A gripper rail slides up and down the leg of a robot's arm. Four guides on the leg hold the rail's bar by its edges, two at each of two heights 257 mm apart. Datum: the leg's middle, x forward.

1. The leg is a 35 mm square tube; one guide lies on each side of it.
2. An 8 mm pin at x = −8 and a 10 mm axle at x = 9 pass through leg and guides. Their end screws clamp over a width of 59 mm.
3. The bar is 4 mm thick and 44 wide, with its back at x = 29.
4. Rope pull reaches 450 N and acts 37 mm to the side of the bar's middle.
5. At the end of travel an ear on the bar, also 4 mm thick, strikes a guide with that same force. The corners between ear and bar have a 2 mm radius.
6. It runs dry, among dust. Four a year.

Dry sliding against an aluminium bar points to acetal, and four pieces are soonest milled from the solid.

The clamped width fixes the thickness: (59 − 35) / 2 = 12 mm. The screws then tighten on the steel pins, and the plastic isn't squeezed. The holes are reamed to 8 and 10 mm, and two pins keep the pad from turning.

The groove is 4.3 mm wide and 4.8 deep, which leaves 0.15 mm on each face of the bar and 0.3 mm at each edge. The off-centre rope twists the bar with 450 × 0.037 = 16.7 N·m, or 65 N at each height. Flat on the 7.2 mm left behind a plain groove, the ear would press with about 16 MPa, but the radius at its root would get there first. With the bar centred it would meet the sharp end of the groove's floor almost 1 mm before the ear lay flat, and 450 N would crush that edge. So both ends of the groove's floor have a 2 mm chamfer, which clears the radius even when the bar's edge rests on the floor. The ear then lands flat on 5.2 mm, at 450 / (5.2 × 4) = 22 MPa, which acetal stands, and the twist's 65 N on 16 mm of floor makes 1 MPa.

In front of the groove 4.8 mm remains. The pad is symmetrical end to end, so one part serves both sides.

CAD program (CadQuery, mm):

```python
"""Slide pad. Lies on a side of the leg; an edge of the guide bar runs in its groove.

x counts forward from the leg's middle, y runs along the leg, and z = 0 is the leg's side, 17.5 mm from its middle.
"""

import cadquery as cq

THICK = 4
LEG = 35
PAD_L = 20
PAD_T = 12
PAD_BACK = -16
PAD_FRONT = 38
PAD_PLAY = 0.15
PAD_BOLTS = (-8, 9)
PAD_PINS = (8, 10)
BAR_X = 29
BAR_W = 44
FLOOR_CHAMFER = 2  # clears the radius at the root of the bar's ear
PAD_GROOVE = (THICK + 2 * PAD_PLAY, (BAR_W - LEG) / 2 + 2 * PAD_PLAY)

part = cq.Workplane("XY", origin=(PAD_BACK, 0, 0)).box(
    PAD_FRONT - PAD_BACK, PAD_L, PAD_T, centered=(False, True, False)
)

# the groove, seen along x, with a chamfer at each end of its floor
end, floor = PAD_L / 2, PAD_GROOVE[1]
groove = (
    cq.Workplane("YZ")
    .workplane(offset=BAR_X + THICK / 2)
    .polyline([
        (-end, 0), (end, 0), (end, floor + FLOOR_CHAMFER), (end - FLOOR_CHAMFER, floor),
        (FLOOR_CHAMFER - end, floor), (-end, floor + FLOOR_CHAMFER),
    ])
    .close()
    .extrude(PAD_GROOVE[0] / 2, both=True)
)
part = part.cut(groove)

for x, d in zip(PAD_BOLTS, PAD_PINS):
    part = part.cut(cq.Workplane("XY").center(x, 0).circle(d / 2).extrude(PAD_T))

result = part
```
